Users of a robot vacuum take out its brush roller to cut off hair. This part closes the roller's frame from below and must come off without tools. Origin: the roller's axis at mid-length, with the floor 20 mm below.

1. The roller's core is 20 mm across and 140 mm long. Its blades and bristles, 42 mm across and 134 mm long, must reach the floor.
2. The hood above has a flange 2 mm thick, standing on the axis's level, with edges 27 mm ahead and behind. Pairs of nibs on them leave gaps of 11.4 mm, centred 50 mm left in front and 55 mm right behind.
3. A gear case wall stands 75 mm to the right.
4. The roller's left bearing block, 15 mm square and 7 mm long, starts 78 mm out. Its lower half must be held.
5. A rubber strip, 2 mm thick and 134 mm long, wipes the floor 21.5 mm behind the axis.
6. A rug caught by the roller pulls down with up to 12 N.

The guard is a shallow tray with a mouth of 138 × 35 mm in its floor, through which the roller works. Its underside stays 3.5 mm above the ground, and the front slopes so that it rides up on rug edges.

Four clips hook over the hood's flange by 0.6 mm. A rug at the roller's left end puts nearly all of its 12 N on the bearing block, 81 mm out. The tray then pries against the flange at its right end, 75 mm out, so the two left clips, about 52 mm out, carry 12 × 156 / 127 = 15 N, or about 7 N each. All clips are 11 mm wide, and two of them fit between the nibs. Each springs about a bridge to the tray's side, 1.4 mm thick, in which those 7 N cause less than 10 MPa. Bending 0.6 mm over 9.3 mm strains the 1.6 mm arm by about 1.7%, which ABS stands. The two rear clips continue downward as tabs: pinch these inward and the barbs swing out.

A pocket at the left end, 15.2 mm wide, holds the bearing block. The rubber strip presses into a blind groove 1.8 mm wide, whose end takes the push from the floor.

It is injection moulded. Windows under the barbs let the tool form them without slides.

The model, in CadQuery:

```python
"""Roller guard. Clips under the hood, and holds the roller's end cap in. Pinching the tabs of the rear clips lets it go."""

import cadquery as cq

DRAFT = 1
THIN_WALL = 2
RIB = 1.4
RUBBER_GRIP = 0.4
PLAY = 0.2
ROLLER_HALF = 70
HOOD_R = 22
HOOD_X0 = -75
HOOD_X1 = 78
HOOD_FLANGE = 27
END_CAP = 15
GUARD_FOOT, GUARD_PARTING, GUARD_CLIPS, SCRAPER_Y, SCRAPER_HALF = -16.5, -8, [(-20, -1), (50, -1), (-55, 1), (55, 1)], 21.5, 67
SCRAPER_T, SCRAPER_ROOT, GUARD_MOUTH = 2, 3.4, (-16.4, 18.5)


def rect(x0, x1, y0, y1, r=0):
    """A workplane-centred rectangle with its middle, ready for prism."""
    sketch = cq.Sketch().rect(abs(x1 - x0), abs(y1 - y0))
    if r:
        sketch = sketch.vertices().fillet(r).reset()
    return sketch, ((x0 + x1) / 2, (y0 + y1) / 2)


def prism(area, start, end, taper=DRAFT):
    """The rectangle drawn from start to end along z, narrowing by its draft on the way."""
    sketch, (x, y) = area
    plane = cq.Plane((x, y, start), (1, 0, 0), (0, 0, end - start))
    return cq.Workplane(plane).placeSketch(sketch).extrude(abs(end - start), taper=taper)


def along_x(corners, start, end):
    """A polygon in y and z, drawn from start to end along x."""
    return cq.Workplane("YZ", origin=(start, 0, 0)).polyline(corners).close().extrude(end - start)


def guard_room():
    section = [(-HOOD_R, 0), (0.3 - HOOD_R, -9), (-17, GUARD_FOOT + THIN_WALL), (18.8, GUARD_FOOT + THIN_WALL), (18.9, -11.5), (HOOD_R - 0.2, -9), (HOOD_R, 0)]
    return along_x(section, HOOD_X0 - 5, HOOD_X1).intersect(prism(rect(HOOD_X0 - 5, HOOD_X1, -30, 30), 0, -30))


def cap_pocket():
    return prism(rect(HOOD_X1 - 1, HOOD_X1 + 7.2, -(END_CAP + PLAY) / 2, (END_CAP + PLAY) / 2), 0, -(END_CAP + PLAY) / 2, 0.5)


half, arm = HOOD_R + 2.2, HOOD_FLANGE + 0.1
section = [(0.2 - half, 0), (-half, GUARD_PARTING), (0.1 - half, -9.8), (-18, GUARD_FOOT), (half - 0.2, GUARD_FOOT), (half, GUARD_PARTING), (half - 0.2, 0)]
nose = rect(HOOD_X1, HOOD_X1 + 9.2, -END_CAP / 2 - 2.1, END_CAP / 2 + 2.1, 1)
ends = rect(HOOD_X0 + PLAY, HOOD_X1 + 2.2, -30, 30)

guard = (
    along_x(section, HOOD_X0, HOOD_X1 + 3)
    .edges(cq.selectors.NearestToPointSelector(((HOOD_X0 + HOOD_X1 + 3) / 2, half - 0.2, GUARD_FOOT)))
    .fillet(1)
    .intersect(prism(ends, GUARD_PARTING, 0).union(prism(ends, GUARD_PARTING, GUARD_FOOT)))
    .union(prism(nose, GUARD_PARTING, 0))
    .union(prism(nose, GUARD_PARTING, -END_CAP / 2 - 2.1))
    .cut(guard_room())
    .cut(cap_pocket())
)

for x, side in GUARD_CLIPS:
    guard = guard.union(prism(rect(x - 5.5, x + 5.5, side * (half - 1), side * (arm + 1.6)), GUARD_PARTING - RIB / 2, GUARD_PARTING + RIB / 2, 0))
    guard = guard.union(prism(rect(x - 5.5, x + 5.5, side * arm, side * (arm + 1.6)), GUARD_PARTING + RIB / 2, 4.6, 0.5))
    if side > 0:
        guard = guard.union(prism(rect(x - 5.5, x + 5.5, arm + 0.3, arm + 1.6), GUARD_PARTING - RIB / 2, GUARD_FOOT + 1.5, 0.5))
    hook = [(side * (arm + 0.5), THIN_WALL), (side * (arm - 0.7), THIN_WALL), (side * (arm - 0.7), 2.6), (side * (arm + 0.5), 4.6)]
    guard = guard.union(along_x(hook, x - 3, x + 3))

for x, side in GUARD_CLIPS:
    window = rect(x - 3.4, x + 3.4, side * (HOOD_R + 3.4), side * (HOOD_FLANGE + 0.3))
    guard = guard.cut(prism(window, GUARD_PARTING - 1, THIN_WALL, 0.5))

mouth = rect(-ROLLER_HALF + 1, ROLLER_HALF - 1, *GUARD_MOUTH, 2)
guard = guard.cut(prism(mouth, GUARD_FOOT, GUARD_FOOT + THIN_WALL, 0))

slot_x, slot_y = SCRAPER_HALF + PLAY / 2, (SCRAPER_T - RUBBER_GRIP / 2) / 2
scraper_slot = rect(-slot_x, slot_x, SCRAPER_Y - slot_y, SCRAPER_Y + slot_y)
guard = guard.cut(prism(scraper_slot, GUARD_FOOT, GUARD_FOOT + SCRAPER_ROOT, 0.5))

result = guard
```
